- Carries the turning half of a drone's outrunner motor, and centres the propeller on it.
- Datum: the lower face of the lower bearing; z runs toward the propeller.
- Two ball bearings, 17 mm bore and 10 mm wide, begin at z = 0 and z = 34 mm. A loose spacer ring stands between them, and another between the upper one and the rotor.
- Rotor: aluminium, with an 18 mm bore from z = 50 to 58 mm.
- The propeller's hub lies on the rotor and has a 24.1 mm bore.
- Thrust: 474 N, toward or away from the bearings.
- Uneven lift on the blades adds a tilting moment of 24 N m.
- The propeller's torque passes straight from rotor to hub.
- Speed: up to 2800 rpm, in spray and rain.
- 800 a year.

No torque goes through this shaft, so it needs no key or flat. It is a stepped pin, turned from 420 stainless in one chucking. Journal and rotor seat are then ground.

The steps grow toward the propeller, so the shaft drops in from above. The journal is 17.005 mm, a light press in the bearings. The seat is 18.05 mm, a firm press in the rotor. On top, a head 24 mm across and 3 mm high holds the rotor down and centres the propeller with 0.05 mm a side.

The lower end stops 0.5 mm inside the bearing's face. A washer and an M6 screw there clamp rings, spacers and rotor into one stack, which takes thrust both ways.

The tilting moment peaks at the upper bearing, where the shaft is solid: 24 N m / 482 mm³ = 50 MPa. The M6 thread is 16 mm deep and ends well below that.

CAD program (FreeCAD, mm):

```python
"""Motor shaft. The datum, the lower face of the lower bearing, lies at z = 46 here."""

import FreeCAD as App
import Part
from FreeCAD import Vector

BELL_UNDER = 96
BELL_TOP = 104
SHAFT_HEAD = 24
SHAFT_HEAD_H = 3
SHAFT_TAP = 16
JOURNAL_D, SHAFT_SEAT_D, SHAFT_END = 17.005, 18.05, 46.5  # the journal is k5; the shaft ends short, so that its screw clamps rings and spacers


def outline(points):
    corners = [Vector(x, 0, z) for x, z in points]
    return Part.Face(Part.makePolygon(corners + corners[:1]))


def blind_thread(size, depth):
    """A tapped hole down from z = 0, with its core hole below the thread."""
    core_depth = depth + CORE_PAST
    thread = Part.makeCylinder(size / 2, depth, Vector(0, 0, -depth))
    core = Part.makeCylinder(CORE_DRILL[size] / 2, core_depth, Vector(0, 0, -core_depth))
    return thread.fuse(core).removeSplitter()


CORE_DRILL, CORE_PAST = {4: 3.3, 5: 4.2, 6: 5}, 2
FLIP = App.Rotation(Vector(1, 0, 0), 180)


def shaft_profile(stock=0):
    """With stock, as it is turned before journal and seat are ground."""
    r, seat, top = JOURNAL_D / 2, SHAFT_SEAT_D / 2, BELL_TOP + SHAFT_HEAD_H
    return [(r - 0.5, SHAFT_END), (r + stock, SHAFT_END + 0.5 + stock), (r + stock, BELL_UNDER + 2 * stock), (seat + stock, BELL_UNDER + 1 + 2 * stock), (seat + stock, BELL_TOP),
            (SHAFT_HEAD / 2, BELL_TOP), (SHAFT_HEAD / 2, top)]


profile = outline([(0, SHAFT_END), *shaft_profile(), (0, BELL_TOP + SHAFT_HEAD_H)])
part = profile.revolve(Vector(0, 0, 0), Vector(0, 0, 1), 360)

tap = blind_thread(6, SHAFT_TAP)
tap.Placement = App.Placement(Vector(0, 0, SHAFT_END), FLIP)

result = part.cut(tap)
Part.show(result)
```
